When a scissor lift is fully lowered, each of its two stages rests on a pair of adjustable screws. We need the seat that carries such a screw on a steel cross tube.

The screw is a hexagon M20 x 45 with a 12.5 mm head and a 10 mm lock nut. The arm that lands on it lies at 16° to the tube's top face at that moment, and the screw must meet it squarely. Along the screw's axis, the distance from the tube to the arm is 70.4 mm on one stage and 71.1 mm on the other; one part should serve both.

Load: up to 30 kN on a screw, if only one stage lands. The tube is structural steel and can be welded. Leave some adjustment both ways. Four per cart, 160 a year.

To meet the arm squarely, the screw's axis has to lean 16° from the tube's normal. I put that angle in the seat's foot: a block of 45 mm square bar, sawn square at the top and at 16° below. A saw does both cuts, and the M20 hole then runs straight through, square to the top.

The block is 42 mm high on its axis. On the shorter stage, the lock nut and head take 22.5 mm of the 70.4, which leaves 5.9 mm to screw down. About 29 mm of the screw is then in the thread, so it can also come out several millimetres and keep more than one diameter of engagement. The other stage has 0.7 mm more.

At 30 kN the block's section around the hole sees 30,000 / 1,711 = 18 MPa, so weldable S235 is enough, and 45 mm leaves 12.5 mm of wall beside the thread.

CAD program (OpenSCAD, mm):

```openscad
// Stop boss. Its top is z = 0; its mitred foot stands on a cross member.

$fn = 96;

LOWEST = 8;
BOSS_W = 45;
BOSS_H = 42;
STOP_TILT = 2 * LOWEST;  // square to the inner arm as it lands
BORE_D = 20;
eps = 0.01;

foot_rise = BOSS_W / 2 * tan(STOP_TILT);  // from the axis to either side

module boss() {
    difference() {
        rotate([90, 0, 0])
            linear_extrude(height = BOSS_W, center = true)
                polygon([
                    [-BOSS_W / 2, 0],
                    [-BOSS_W / 2, -BOSS_H - foot_rise],
                    [BOSS_W / 2, -BOSS_H + foot_rise],
                    [BOSS_W / 2, 0]
                ]);
        translate([0, 0, -2 * BOSS_H])
            cylinder(h = 2 * BOSS_H + eps, d = BORE_D);
    }
}

boss();
```
